Design the cover for the rear of a robot's wrist joint, over its circuit board and cables. The joint's housing is a round barrel of 86 mm diameter; take its front mouth as datum. The housing's rim lies 80 mm back, but on the forearm's side it rises along a wall 38.5 mm from the axis, with a 10 mm radius in the corner. Four M3 threaded spacers, at ±22 by ±22 mm, end under a plate whose top is at 95.6. Cables arch up to 109 inside. People may knock or lean on the cover, and it is removed for service. The robot is painted and works indoors, and 20 covers are made a year.

The cap follows a curved housing, carries little load and is made 20 times a year. Printing it in PA12 powder needs no tool and no draft, and the surface takes paint.

The shell is 2.5 mm thick and continues the barrel's 86 mm outline. Its top is at 119 mm and the inside there at 116.5. The roof falls toward the forearm, so over the highest cable the inside is at 116 and clears it by 7 mm. The edge follows the housing's stepped rim with a 0.4 mm gap, which absorbs print and paint tolerance.

Four 9 mm bosses reach down from the roof to the plate at 95.6 mm, so the screws clamp plate and cap onto the spacers and do not bend the shell. Each screw head bears on 3 mm of plastic at the bottom of a 6.4 mm well that is open at the top, so a straight driver reaches it.

CAD program (CadQuery, mm):

```python
"""Forearm cap."""

from math import comb, hypot
import cadquery as cq

R = 43
CORNER, BRANCH, CROWN, NECK, EDGE = 72, 85, 47, 32, 16
BOARD = 80
POSTS = (22, 22)
WALL = 4.5
CAP_T = 2.5
CAP_GAP = 0.4
CAP_RISE = 8
CAP_R = 10
BOARD_T = 1.6
SHORT_POST = 12
CABLE_PLATE_T = 2
CLEARANCE = {3: 3.4, 4: 4.5, 5: 5.5, 6: 6.6, 8: 9, 12: 13}
STEPS = 32  # sections along each curved run of the elbow


def disc(d, z0, z1):
    """One cylinder at each of the four posts."""
    x, y = POSTS
    return cq.Workplane("XY", origin=(0, 0, z0)).rarray(2 * x, 2 * y, 2, 2).circle(d / 2).extrude(z1 - z0)


def section(run, t):
    """The ellipse at t (0 to 1) along a run, in four quarters."""
    n = len(run) - 1
    blend = [comb(n, k) * t**k * (1 - t) ** (n - k) for k in range(n + 1)]
    ax, az, bx, bz, w = (sum(f * v for f, v in zip(blend, values)) for values in zip(*run))
    centre = cq.Vector((ax + bx) / 2, 0, (az + bz) / 2)
    along = cq.Vector(ax - bx, 0, az - bz).normalized()
    normal = along.cross(cq.Vector(0, 1, 0))
    half = hypot(ax - bx, az - bz) / 2
    return cq.Wire.assembleEdges(
        [cq.Edge.makeEllipse(half, w, centre, normal, along, a, a + 90) for a in (0, 90, 180, 270)]
    )


def elbow_body(wall=0.0):
    """A mitred elbow with rounded edges, lofted from the barrel along z to the branch along x.
    Each section is an ellipse: its point on the back, its point in the crotch, its half width."""
    r, crown, neck, edge = R - wall, CROWN - wall, NECK - wall, EDGE - wall
    top, low, crotch = CORNER + crown, CORNER - neck - 2, 12 + wall
    waist = BRANCH - 8
    mouth = (-r, 0, r, 0, r)
    bend = [
        (-r, top - edge, r, low - crotch, r),
        (-r, top, r, low, r),
        (edge - r, top, r + crotch, low, r),
    ]
    taper = [
        bend[2],
        (0.15 * waist, top, r + crotch + 2, low, r),
        (0.45 * waist, CORNER + neck, r + crotch + 6, CORNER - neck, neck),
        (waist, CORNER + neck, waist, CORNER - neck, neck),
    ]
    barrel = cq.Solid.makeLoft([section([mouth, bend[0]], t) for t in (0, 1)], True)
    body = cq.Workplane(obj=barrel)
    for run in (bend, taper):
        piece = cq.Solid.makeLoft([section(run, i / STEPS) for i in range(STEPS + 1)])
        body = body.union(cq.Workplane(obj=piece), clean=False)
    return body


def cap_seam(gap=0.0):
    """Side view of all that belongs to the cap."""
    x, z, far = R - WALL - gap, CORNER + CAP_RISE + gap, R + 20
    r = CAP_R - gap
    return (
        cq.Workplane("XZ")
        .moveTo(-far, z)
        .lineTo(x - r, z)
        .tangentArcPoint((x, z + r), relative=False)
        .lineTo(x, z + far)
        .lineTo(-far, z + far)
        .close()
    )


seat = BOARD + BOARD_T + SHORT_POST + CABLE_PLATE_T

room = elbow_body(CAP_T).cut(disc(9, seat, 200), clean=False)
share = cap_seam(CAP_GAP).extrude(R + 5, both=True)

result = (
    elbow_body()
    .intersect(share, clean=False)
    .cut(room, clean=False)
    .cut(disc(CLEARANCE[3], seat - 1, 200), clean=False)
    .cut(disc(6.4, seat + 3, 200), clean=False)
)
```
